- Connector-side wall of a wafer pre-aligner's box, in a cleanroom. It carries one edge of the deck and both connectors, whose shells it must earth.
- x runs from the middle, y inward from the outer face, z from the base's underside.
- Base: 6.35 thick, notch 233.2 x 8; M2.5 threads at x 0 and ±103.5, z 3.2.
- Deck: 6.35 thick, underside z 96, edge y 7, same threads at z 99.2. It weighs 3 kg loaded; a wiping hand adds 20 N.
- Cover, 1.2 sheet: rests at z 140.8, M3 at x 0 and ±103.5, y 4. Its wings start at x ±117.1, outer face y 0.9, M3 at x ±123.3, z 18.5 and 128.3.
- DE-9 at x 32.7, 3W3 at x 77.8, z 45.8: posts 25.0 and 33.3 apart, shells 6 long, fitted from behind.
- M8 plug: x 32.7, z 73.3.
- 150 a year.

The wall has to hold a deck, a cover and two connectors in fixed places, so it is milled from 6061-T6 plate. Nickel plating lets the connector shells reach earth through the frame; anodising would insulate them.

It is 8 mm thick, which leaves 2.5 mm on either side of the M3 threads in its top edge. A groove 1 mm deep takes the deck's edge, so that a ledge carries the weight and not the screws: 3 x 9.81 + 20 = 49 N, even if all of it came here.

Behind the connectors the wall is pocketed to 1.2 mm. The 6 mm shells then stand out by 4.8; the full 8 mm would bury them.

The foot is 233 mm long, to fit the base's notch. Above z 10 the wall widens to 256 mm, to put threads behind the cover's wings. Rebates 2.1 mm deep sink those wings below the outer face. An M8 thread takes the plug.

CAD program (CadQuery, mm):

```python
"""Front wall."""

import math
import cadquery as cq

PLATE = 6.35
SHEET = 1.2
GROOVE_PLAY = 0.15  # round a plate whose two faces are cut in two set-ups
PITCH = {2: 0.4, 2.5: 0.45, 3: 0.5, 4: 0.7, 5: 0.8, 8: 1.25}
CLEAR = {2: 2.4, 2.5: 2.9, 3: 3.4, 4: 4.5}
COUNTERBORE = {2: 4.5, 2.5: 5, 3: 6, 4: 8}
TOP_Z = 142
WALL_L, WALL_T, WALL_H = 233, 8, TOP_Z - SHEET
WING_X, WING_Z, REBATE = 128, 10, 2.1  # the wall runs on behind the cover
FRAME_SCREW_X = (-103.5, 0, 103.5)
EDGE_THREAD = 7  # depth of the threads in the plates' edges
DECK_Z = 96
DECK_GROOVE = 1
FRAME_SCREW_Z = (PLATE / 2, DECK_Z + PLATE / 2)
COVER_SCREW_X = 123.3
COVER_SCREW_Z = (18.5, 128.3)
PORT_X, PORT_Z, PORT_D = 32.7, 73.3, 8
SOCKET_Z, PANEL_T = 45.8, 1.2
DSUB = {"Serial": (PORT_X, 25.0, 16.9), "Power": (77.8, 33.3, 25.2)}  # x, jack posts apart, shell's inside width
SHELL_H = 8.4
SHELL_T = 0.45
SHELL_R = 2.4
FLANGE_H = 12.5
FLANGE_OVER = 5.8
JACK_HOLE = 3.1
STANDS = (True, True, False)


def d_shape(width, grow=0):
    """The outline of a D-sub shell, with sides at 10 degrees."""
    height, radius = SHELL_H + 2 * grow, SHELL_R + grow
    top = width / 2 + grow - radius + radius / math.tan(math.radians(40))
    foot = top - height * math.tan(math.radians(10))
    points = [(-foot, -height / 2), (foot, -height / 2), (top, height / 2), (-top, height / 2)]
    return cq.Sketch().polygon(points + points[:1]).vertices().fillet(radius)


def plain_wall(rebate):
    """The wall before the holes for the cover's wings, the plug and the connectors. The outer face lies at y = 0."""
    wall = (
        cq.Workplane("XZ")
        .polyline([
            (-WALL_L / 2, 0),
            (WALL_L / 2, 0),
            (WALL_L / 2, WING_Z),
            (WING_X, WING_Z),
            (WING_X, WALL_H),
            (-WING_X, WALL_H),
            (-WING_X, WING_Z),
            (-WALL_L / 2, WING_Z),
        ])
        .close()
        .extrude(-WALL_T)
        .edges(cq.selectors.BoxSelector((-WALL_L / 2 - 1, -1, WING_Z - 1), (WALL_L / 2 + 1, WALL_T + 1, WING_Z + 1)))
        .fillet(3.5)
    )
    rebates = cq.Workplane("XY").rarray(WALL_L + 20, 1, 2, 1).box(20, 2 * rebate, WALL_H, centered=STANDS)
    groove = cq.Workplane("XY", origin=(0, WALL_T, DECK_Z)).box(
        2 * WING_X, 2 * DECK_GROOVE, PLATE + GROOVE_PLAY, centered=STANDS
    )
    return (
        wall.cut(rebates)
        .cut(groove)
        .copyWorkplane(cq.Workplane("XZ"))
        .pushPoints([(x, z) for x in FRAME_SCREW_X for z in FRAME_SCREW_Z])
        .cboreHole(CLEAR[2.5], COUNTERBORE[2.5], 2.5)
        # blind threads; the tap drill goes three pitches deeper
        .copyWorkplane(cq.Workplane("XY", origin=(0, WALL_T / 2, WALL_H)))
        .pushPoints([(x, 0) for x in FRAME_SCREW_X])
        .cboreHole(3 - PITCH[3], 3, EDGE_THREAD, EDGE_THREAD + 3 * PITCH[3])
    )


part = (
    plain_wall(REBATE)
    .copyWorkplane(cq.Workplane("XZ"))
    .pushPoints([(side * COVER_SCREW_X, z) for side in (-1, 1) for z in COVER_SCREW_Z])
    .hole(3)  # M3
    .copyWorkplane(cq.Workplane("XZ"))
    .pushPoints([(PORT_X, PORT_Z)])
    .hole(PORT_D)  # M8, for the plug
)
for x, posts, width in DSUB.values():
    socket = cq.Workplane("XZ", origin=(x, 0, SOCKET_Z))
    shell = socket.placeSketch(d_shape(width, SHELL_T + 0.4)).extrude(-WALL_T)
    jacks = socket.pushPoints([(-posts / 2, 0), (posts / 2, 0)]).circle(JACK_HOLE / 2).extrude(-WALL_T)
    pocket = (  # for the connector's flange
        cq.Workplane("XZ", origin=(x, PANEL_T, SOCKET_Z))
        .placeSketch(cq.Sketch().rect(posts + FLANGE_OVER + 4, FLANGE_H + 4).vertices().fillet(3.5))
        .extrude(-WALL_T)
    )
    part = part.cut(shell).cut(jacks).cut(pocket)

result = part
```
